In a three-tier plate stand, each tier is a wire hoop held between two uprights. Needed: the short link from hoop to upright, two to a tier and 60,000 a year. Measure from the hoop's outer face, outwards along the link.

- The hoop is level, of 6 mm mild steel wire. As rolled, its centre is at −93.6 mm; welding its seam, before this part is fitted, brings the outer face in by 0.6 mm.
- The upright is 6 mm mild steel wire with its near face at 45.4 mm. On the top tier the joint lies 5 mm above the start of a 142 mm radius bend towards the hoop.
- The link carries 10 N downwards, which may act as far as 139 mm from the upright's face, a twist of 0.45 N·m and a pull of 32 N.
- On the two upper tiers, nothing else stops the hoop swivelling about the links.
- The frame is plated once it is together and is often wiped wet. The shop has few skilled hands for joining.

The joints must resist twist as well as bending, so I want the link's whole section fused at both ends. A straight piece of 6 mm mild steel wire, resistance welded end-on, does that without filler or a skilled welder, and it matches the gauge of both neighbours.

The worst bending is 10 N × 139 mm = 1.4 N·m, or 66 MPa. The twist adds about 11 MPa in shear.

Each end is cropped square: a flat end on a round wire touches along a line, where the weld starts. Once the hoop's seam is welded the gap is 46 mm, and each weld squeezes out 1 mm, so the wire is cut at 48 mm. The same length serves the top tier, where the bend leans in only 0.1 mm.

The part is drawn as welded, 45.4 mm between the as-rolled hoop and the upright. The squeezed metal forms a collar at each end that flares along the neighbour: level on the hoop, upright on the upright.

CAD program (FreeCAD, mm):

```python
"""Stub. A square-cropped wire along x, drawn as welded: upset on to the ring at x = 0 and the arch at the far end."""

from math import tau
import FreeCAD as App
import Part
from FreeCAD import Vector

WIRE_D = 6
HEIGHT = 430
WIDTH = 290
RING_OD = 186  # plates of 200 to 260 overhang it; one of 180 only just catches on the crest
TIERS = 3
FIRST_TIER = 38  # table to the middle of the lowest ring
TIER_PITCH = 126
SEAM_ANGLE = 45  # keeps a ring's butt weld away from stubs and legs
SEAM_UPSET = 4  # wire that a ring's butt weld uses up
COLLAR_LENGTH = 5  # the small blend at each T joint
COLLAR_WRAP = 2  # how far the collar reaches round the other wire
COLLAR_FLARE = 4  # a side, along the other wire
CAP_FLOOR = 2
WIRE_R = WIRE_D / 2
ARCH_R = (WIDTH - WIRE_D) / 2
RING_R = (RING_OD - WIRE_D) / 2  # once the seam is welded
ROLLED_R = RING_R + SEAM_UPSET / tau  # the hoop is drawn as rolled, with its weld allowance
UPRIGHT = HEIGHT - WIDTH / 2 - CAP_FLOOR
STUB_START = ROLLED_R + WIRE_R
STUB_LENGTH = ARCH_R - WIRE_R - STUB_START  # as drawn, from wire to wire
COLLAR_NECK = COLLAR_LENGTH - COLLAR_WRAP
TIER_HEIGHTS = [FIRST_TIER + i * TIER_PITCH for i in range(TIERS)]


def make_ring():
    """The hoop that a plate sits in. Its seam, at +x, is butt welded and dressed flush."""
    circle = Part.makeCircle(WIRE_R, Vector(ROLLED_R, 0, 0), Vector(0, 1, 0))
    return Part.Face(Part.Wire(circle)).revolve(Vector(0, 0, 0), Vector(0, 0, 1), 360)


def weld_collar():
    """A wire's end, upset in a T weld. It meets the other wire, which runs along x, at z = 0."""
    sections = [
        Part.Wire(
            Part.Ellipse(
                Vector(0, 0, share * COLLAR_LENGTH - COLLAR_NECK),
                WIRE_R + COLLAR_FLARE * share**2,
                WIRE_R,
            ).toShape()
        )
        for share in (0, 0.5, 1)
    ]
    return Part.makeLoft(sections, True)


ring_collar = weld_collar()
ring_collar.Placement = App.Placement(
    Vector(0, 0, 0),
    App.Rotation(Vector(0, 1, 0), Vector(0, 0, -1), Vector(-1, 0, 0), "ZXY"),
)
arch_collar = weld_collar()
arch_collar.Placement = App.Placement(
    Vector(STUB_LENGTH, 0, 0),
    App.Rotation(Vector(0, 0, 1), Vector(0, -1, 0), Vector(1, 0, 0), "ZXY"),
)

ring = make_ring()
ring.rotate(Vector(0, 0, 0), Vector(0, 0, 1), SEAM_ANGLE)
ring.translate(Vector(-STUB_START, 0, 0))

# The arch's half-round crown, carried on to a full circle
crown = Part.makeTorus(
    ARCH_R,
    WIRE_R,
    Vector(-STUB_START, 0, UPRIGHT + CAP_FLOOR - TIER_HEIGHTS[-1]),
    Vector(0, 1, 0),
)

wire = Part.makeCylinder(
    WIRE_R,
    STUB_LENGTH - 2 * COLLAR_NECK,
    Vector(COLLAR_NECK, 0, 0),
    Vector(1, 0, 0),
)
stub = wire.fuse(ring_collar).fuse(arch_collar).cut(ring).cut(crown)

result = stub
Part.show(result)
```
